A holding brake and an encoder stand on the back of a robot's wheel motor and need a cover against dust and knocks. Depths are from the mounting face.

- Mounting face: 84 mm across, four M3 screws on radius 38.5, the first at 0°.
- The brake is 56 mm in diameter and 29 deep; a thin sensor lead runs along its side. The encoder behind it is 36 mm in diameter and ends at 40 mm.
- The robot's middle plane is at 50 mm. A second motor works just beyond it, so stay clear.
- Two cables leave sideways, 36 mm from the face, at 25° and 65°. Each has an M10 × 1 gland, 12 across flats, that needs a flat seat.
- The brake gives off about 2 W while held open, next to the encoder.
- 400 a year, for dry indoor use.

Room is tightest lengthwise: the encoder ends at 40 mm and the other motor's space begins at 50. The cover is a cup turned from aluminium 6061-T6 and anodised. The metal spreads the brake's heat, and at this number a turned cup needs no mould.

- The inside is 62 mm wide and 42 mm deep. That leaves 3 mm round the brake for the sensor lead, and 2 mm behind the encoder.
- With a 3 mm end the cover is 45 mm long and stays 5 mm short of the middle plane.
- The wall is 4 mm, so that it can hold the glands' threads. Each gland gets a 15 mm spot face, 1 mm deep. On a 70 mm cylinder 0.8 mm is needed for a full flat, and 3 mm of thread remains.
- A flange 84 mm across and 4 mm thick takes the four screws outside the cup.

CAD program (build123d, mm):

```python
"""Brake cover. z is the distance from the robot's middle plane: the mounting face is at z = 50 and the closed end at z = 5, so a depth in the brief is 50 - z."""

import math
from build123d import *

UP = (Align.CENTER, Align.CENTER, Align.MIN)
CLEAR = {3: 3.4, 4: 4.5, 5: 5.5, 6: 6.6, 8: 9}  # clearance holes for screws
COVER_GLAND = (10, 1, 5, 12, 16, 6)
DRIVE_D = 84
MOTOR_Z0 = 58
SHIELD_T = 8
LID_R = 38.5
SHIELD_Z = MOTOR_Z0 - SHIELD_T
COVER_D, COVER_BORE, COVER_Z, COVER_END, COVER_FLANGE = 70, 62, 5, 3, 4
GLAND_ANGLE = 45
GLAND_SPREAD = 20
COVER_GLAND_Z = 14
COVER_GLAND_ANGLES = (GLAND_ANGLE - GLAND_SPREAD, GLAND_ANGLE + GLAND_SPREAD)
SPOT_OVER, SPOT_DEPTH = 3, 1  # a gland's spot face is that much wider than its flats, and that deep


def ring_of(radius, count, start=0):
    return [(radius * math.cos(math.radians(start + 360 * k / count)), radius * math.sin(math.radians(start + 360 * k / count))) for k in range(count)]


def is_groove(steps, k, inside=False):
    """A step of 3 or less that lies below both its neighbours."""
    return 0 < k < len(steps) - 1 and steps[k][2] - steps[k][1] <= 3 and all((steps[k][0] > steps[j][0]) == inside for j in (k - 1, k + 1))


def contour(steps, inside=False, edge=0.5):
    """(radius, z) along turned steps (diameter, from z, to z), with a lead-in chamfer on each corner that stands out; shallow grooves keep sharp edges."""
    points, way = [], 1 if inside else -1
    for k, (d, z0, z1) in enumerate(steps):
        for z, other, along in ((z0, k - 1, 1), (z1, k + 1, -1)):
            rise = way * (steps[other][0] - d) / 2 if 0 <= other < len(steps) else edge * 2
            c = min(edge, rise / 2) if rise > (2 if is_groove(steps, other, inside) else 0.1) else 0
            corner = [(d / 2 + way * c, z), (d / 2, z + along * c)] if c else [(d / 2, z)]
            points += corner[::along]
    return points


def turned_section(outer, inner=(), edge=0.5):
    """Half the section of a turned piece; where there is no bore it reaches the axis."""
    (_, low, _), (_, _, high) = outer[0], outer[-1]
    bore = contour(inner, True, edge) if inner else [(0, low), (0, high)]
    if inner and inner[0][1] > low:
        bore = [(0, low), (0, inner[0][1]), (inner[0][0] / 2, inner[0][1])] + bore[2:]
    with BuildSketch(Plane.XZ) as section:
        Polygon(*contour(outer, False, edge), *bore[::-1], align=None)
    return section.sketch


LID_SCREWS = ring_of(LID_R, 4)


def gland_seat(d, z, angle):
    out = Vector(1, 0).rotate(Axis.Z, angle)
    return Plane(out * (d / 2 - SPOT_DEPTH) + Vector(0, 0, z), x_dir=(0, 0, 1), z_dir=out).location


COVER_SEATS = [gland_seat(COVER_D, COVER_GLAND_Z, angle) for angle in COVER_GLAND_ANGLES]
BRAKE_COVER = [(COVER_D, COVER_Z, SHIELD_Z - COVER_FLANGE), (DRIVE_D, SHIELD_Z - COVER_FLANGE, SHIELD_Z)], [(COVER_BORE, COVER_Z + COVER_END, SHIELD_Z)]

with BuildPart() as cover:
    revolve(turned_section(*BRAKE_COVER), Axis.Z)
    with Locations(*LID_SCREWS):
        Hole(CLEAR[3] / 2)
    with Locations(*COVER_SEATS):
        Hole(COVER_GLAND[0] / 2, 6)
        Cylinder((COVER_GLAND[3] + SPOT_OVER) / 2, 2 * SPOT_DEPTH, align=UP, mode=Mode.SUBTRACT)

result = cover.part
```
